- Job: second-stage wheel of a servo. It is driven low down and has to turn a pinion higher up on the same axis.
- z = 0 at the underside of its teeth.
- Driven by a pinion of 12 teeth, module 0.3, 20 degrees, shift +0.4, 9.2 mm away, with teeth up to z = 1.85. Ratio 49:12. Above z = 1.85 a larger pinion, Ø6.3, turns on that axis.
- A fixed tower, Ø6.6, stands on this wheel's own axis up to z = 4.55.
- The driven pinion starts at z = 4.55. Its end has 10 teeth of module 0.4, 20 degrees, shift +0.4, turned down to Ø4.3 up to a shoulder at z = 6.35.
- Another wheel sweeps over everything from z = 6.7.
- Torque 0.33 N m at stall; about 1,200 rpm in grease.
- 20,000 pieces yearly.

The fixed tower fills the axis between the driven teeth and the pinion, so the wheel becomes a hat over it. The crown is 9.2 mm outside and 7.5 mm inside, which leaves 0.45 mm round the tower and a 0.85 mm wall. At 0.33 N m that wall sees only about 4 MPa in shear.

The rim has 49 teeth of module 0.3 and is 1.5 mm wide, so it stays 0.35 mm under the larger pinion beside it. The roof is 1.7 mm thick and ends at z = 6.35, 0.35 mm below the wheel that sweeps over it. A broached hole in the roof takes the pinion's turned-down teeth with a tight fit, and a countersink leads them in.

I turn the hat from 16MnCr5 bar, then hob and case-harden it. The crown is narrower than the tooth roots, 13.8 mm across, so the hob runs past it freely.

The model, in FreeCAD:

```python
"""Second wheel."""

import math
import FreeCAD as App
import Part
from FreeCAD import Vector


class Stage:
    def __init__(self, module, pinion, wheel, centres, face, backlash, topped):
        self.module, self.pinion, self.wheel, self.centres = module, pinion, wheel, centres
        self.face, self.backlash, self.topped = face, backlash, topped


MESH_1 = Stage(0.3, 10, 49, 8.85, 1.0, 0.015, 0)
MESH_2 = Stage(0.3, 12, 49, 9.2, 1.5, 0.015, 0.05)
MESH_3 = Stage(0.4, 10, 36, MESH_2.centres, 2.5, 0.01, 0.1)
MESH_4 = Stage(0.5, 10, 33, 10.75, 4.5, 0.015, 0.1)
PRESSURE_ANGLE, SHIFT = 20, 0.4  # pinions are shifted out; each wheel takes the shift that its centres ask
GEAR_GAP = 0.35
WHEEL_1_Z = 23.1
WHEEL_2_Z = WHEEL_1_Z + MESH_1.face + GEAR_GAP
WHEEL_4_Z = WHEEL_2_Z + MESH_2.face + GEAR_GAP  # the larger pinion beside the hat begins here
WHEEL_3_Z = WHEEL_4_Z + MESH_4.face + GEAR_GAP
HAT_D, HAT_BORE, HAT_T, HAT_EDGE = 9.2, 7.5, 1.7, 0.3  # wheel 2 is a hat over the fixed tower
HAT_TOP = WHEEL_3_Z - GEAR_GAP
SEAT_TIGHT = 0.01
SEAT_SINK = 120


def tan(degrees):
    return math.tan(math.radians(degrees))


def polar(r, a):
    return Vector(r * math.cos(a), r * math.sin(a), 0)


def pinion_of(mesh):
    return dict(module=mesh.module, teeth=mesh.pinion, shift=SHIFT, backlash=mesh.backlash, pressure_angle=PRESSURE_ANGLE, topped=mesh.topped)


def wheel_of(mesh):
    angle, teeth = math.radians(PRESSURE_ANGLE), mesh.pinion + mesh.wheel
    working = math.acos(mesh.module * teeth / 2 * math.cos(angle) / mesh.centres)
    both = (math.tan(working) - working - math.tan(angle) + angle) * teeth / 2 / math.tan(angle)
    return {**pinion_of(mesh), "teeth": mesh.wheel, "shift": round(both - SHIFT, 2)}


def tip_d(gear):
    return gear["module"] * (gear["teeth"] + 2 + 2 * gear["shift"]) - gear["topped"]


def root_d(gear):
    return gear["module"] * (gear["teeth"] - 2.5 + 2 * gear["shift"])


def seat_d(gear):
    """A pinion's teeth are turned down to this diameter where its wheel sits."""
    return round(gear["module"] * (gear["teeth"] + 0.8), 1)


def mouth_d(gear):
    """The countersink that leads those stubs into the wheel."""
    return seat_d(gear) + 0.1


def pilot_d(gear):
    """The drilled hole that a wheel is broached from; it clears the rounded roots of the pinion."""
    return math.ceil((root_d(gear) + 0.6 * gear["module"]) * 20) / 20


def flank(gear, low, top, steps):
    """Radius and half angle of an involute tooth, from the radius low up to the radius top."""
    m, z, angle = gear["module"], gear["teeth"], math.radians(gear["pressure_angle"])
    base = m * z / 2 * math.cos(angle)
    at_base = (math.pi / 2 + 2 * gear["shift"] * math.tan(angle) - gear["backlash"] / m) / z + math.tan(angle) - angle
    first, last = (math.sqrt(max((r / base) ** 2 - 1, 0)) for r in (low, top))
    rolls = [math.sqrt(first ** 2 + (last ** 2 - first ** 2) * k / steps) for k in range(steps + 1)]
    return [(low, at_base)] * (low < base) + [(base * math.hypot(1, t), at_base - t + math.atan(t)) for t in rolls]


def teeth(gear):
    """The outline of a spur gear with round roots; a tooth lies on +x."""
    root, pitch, steps = root_d(gear) / 2, 2 * math.pi / gear["teeth"], 4
    side = flank(gear, root + gear["module"] / 4, tip_d(gear) / 2, steps)
    (low, foot), (tip, land) = side[0], side[-1]
    flanks = []
    for way in (-1, 1):
        points = [polar(r, way * half) for r, half in side]
        edges = []
        if len(points) > steps + 1:
            edges.append(Part.makeLine(points[0], points[1]))
        spline = Part.BSplineCurve()
        spline.interpolate(points[-steps - 1:])
        edges.append(spline.toShape())
        flanks.append(edges)
    tip_arc = Part.Arc(polar(tip, -land), polar(tip, 0), polar(tip, land)).toShape()
    root_arc = Part.Arc(polar(low, foot), polar(root, pitch / 2), polar(low, pitch - foot)).toShape()
    tooth = flanks[0] + [tip_arc] + flanks[1][::-1] + [root_arc]
    outline = [edge.rotated(Vector(0, 0, 0), Vector(0, 0, 1), math.degrees(k * pitch)) for k in range(gear["teeth"]) for edge in tooth]
    return Part.Face(Part.Wire(outline))


def toothed_hole(gear):
    """Corners of the broached hole that takes a pinion's stub teeth."""
    side = flank(gear, pilot_d(gear) / 2 + 0.02, (seat_d(gear) - SEAT_TIGHT) / 2, 2)
    side = [(r, half - SEAT_TIGHT / 4 / r) for r, half in side]
    tip, land = side[-1]
    tooth = [(r, -half) for r, half in side] + [(tip, k * land / 2) for k in (-1, 0, 1)] + side[::-1]
    return [polar(r, 2 * math.pi * k / gear["teeth"] + a) for k in range(gear["teeth"]) for r, a in tooth]


def pinion_seat(mesh, top):
    """The broached hole for a pinion's stub teeth, countersunk where they enter."""
    gear = pinion_of(mesh)
    corners = toothed_hole(gear)
    hole = Part.Face(Part.makePolygon(corners + corners[:1])).extrude(Vector(0, 0, top))
    mouth = mouth_d(gear) / 2
    depth = mouth / 2 / tan(SEAT_SINK / 2)
    return hole.fuse(Part.makeCone(mouth / 2, mouth, depth, Vector(0, 0, top - depth))).removeSplitter()


height = HAT_TOP - WHEEL_2_Z
hat = Part.makeCylinder(HAT_D / 2, height)
hat = hat.makeChamfer(HAT_EDGE, [e for e in hat.Edges if e.CenterOfMass.z > height - 0.01])
wheel = teeth(wheel_of(MESH_2)).extrude(Vector(0, 0, MESH_2.face))
wheel = wheel.fuse(hat).removeSplitter()
wheel = wheel.cut(Part.makeCylinder(HAT_BORE / 2, height - HAT_T))
wheel = wheel.cut(pinion_seat(MESH_3, height)).removeSplitter()

result = wheel
Part.show(result)
```
